- Decorative cap along the front of a 600 mm wide wall cabinet.
- Datum: middle of the case's top front edge.
- The face frame below is 22 mm thick. Its top is drilled for 3 mm screws, 24 mm deep, at depth 11, in the middle and 200 either side.
- At the left end (−300) a neighbouring unit stands tight against the cabinet.
- At the right corner (+300) a matching run along the side meets it at 45°.
- The door's top edge is 52 mm below the datum, and the open door swings out underneath.
- It may stand out 75 mm at most, because of the passage in front.
- The joinery may buy no special cutters.
- Heated room. Yearly need: 60.

Without a moulding cutter, the profile has to come from ordinary ones. I build it from two like tiers, each 22 mm high: a fillet, an ovolo, a band and a fascia. Every step stands further out than the one below it, so a cutter working from underneath reaches all of it.

The lower tier hangs in front of the frame and stands out 17 mm. The upper one stands out 29 mm and laps 22 mm back over the frame's top edge. That lap takes three countersunk 3 x 45 screws from above, where nobody sees them. The underside is 22 mm below the case's top, so the door clears it by 30 mm.

It is one strip of planed pine, with the grain along the frame rail, so it can also be glued. The left end is cut square and flush for the neighbour, the right end mitred.

The part in FreeCAD (millimetres):

```python
"""Front cornice."""

import math

import FreeCAD as App
import Part
from FreeCAD import Vector

RIGHT = 1
WIDTH = 600
STOCK = 22  # thickness of face frame and door
FILLET, OVOLO, BAND, FASCIA = 4, 5, 3, 10
BAND_STEP, FASCIA_STEP = 1, 1
TIER = FILLET + OVOLO + BAND + FASCIA
TIER_OUT = (17, 29)  # how far each fascia stands out from the case
CORNICE_LAP = STOCK  # the upper tier lies on the case
CORNICE_XS = (-200, 0, 200)  # screws of the front run
CORNICE_SCREW = (3, 45)
CLEAR = {3: 3.4, 3.5: 3.9}


def moulding(start, end):
    """A length of cornice along x. It stands out toward -y, and z = 0 is its underside."""
    tiers = []
    bulge = OVOLO * math.sqrt(0.5)
    for tier, out in enumerate(TIER_OUT):
        band = out - FASCIA_STEP
        ovolo = band - BAND_STEP
        foot, z = ovolo - OVOLO, tier * TIER
        arc = Part.Arc(
            Vector(start, -ovolo, z + FILLET + OVOLO),
            Vector(start, -foot - bulge, z + FILLET + OVOLO - bulge),
            Vector(start, -foot, z + FILLET),
        )
        lines = Part.makePolygon([
            Vector(start, -foot, z + FILLET),
            Vector(start, -foot, z),
            Vector(start, tier * CORNICE_LAP, z),
            Vector(start, tier * CORNICE_LAP, z + TIER),
            Vector(start, -out, z + TIER),
            Vector(start, -out, z + TIER - FASCIA),
            Vector(start, -band, z + TIER - FASCIA),
            Vector(start, -band, z + FILLET + OVOLO),
            Vector(start, -ovolo, z + FILLET + OVOLO),
        ])
        profile = Part.Face(Part.Wire([arc.toShape()] + lines.Edges))
        tiers.append(profile.extrude(Vector(end - start, 0, 0)))
    return tiers[0].multiFuse(tiers[1:]).removeSplitter()


def mitre(strip, x, hand):
    """Cuts the left or right end of a strip at 45 degrees through (x, 0), long toward -y."""
    reach = 2 * TIER_OUT[1]
    corners = [
        Vector(x - hand * reach, reach, 0),
        Vector(x + hand * reach, -reach, 0),
        Vector(x + hand * reach, reach, 0),
    ]
    waste = Part.Face(Part.makePolygon(corners + corners[:1])).extrude(Vector(0, 0, 2 * TIER))
    return strip.cut(waste)


cornice = mitre(moulding(-WIDTH / 2, WIDTH / 2 + TIER_OUT[1]), WIDTH / 2, RIGHT)
head = CORNICE_SCREW[0]  # radius and depth of the 90 degree countersink
for x in CORNICE_XS:
    hole = Part.makeCylinder(CLEAR[CORNICE_SCREW[0]] / 2, 2 * TIER, Vector(x, STOCK / 2, 0))
    countersink = Part.makeCone(0, head, head, Vector(x, STOCK / 2, 2 * TIER - head))
    cornice = cornice.cut(hole).cut(countersink)

result = cornice.removeSplitter()
Part.show(result)
```
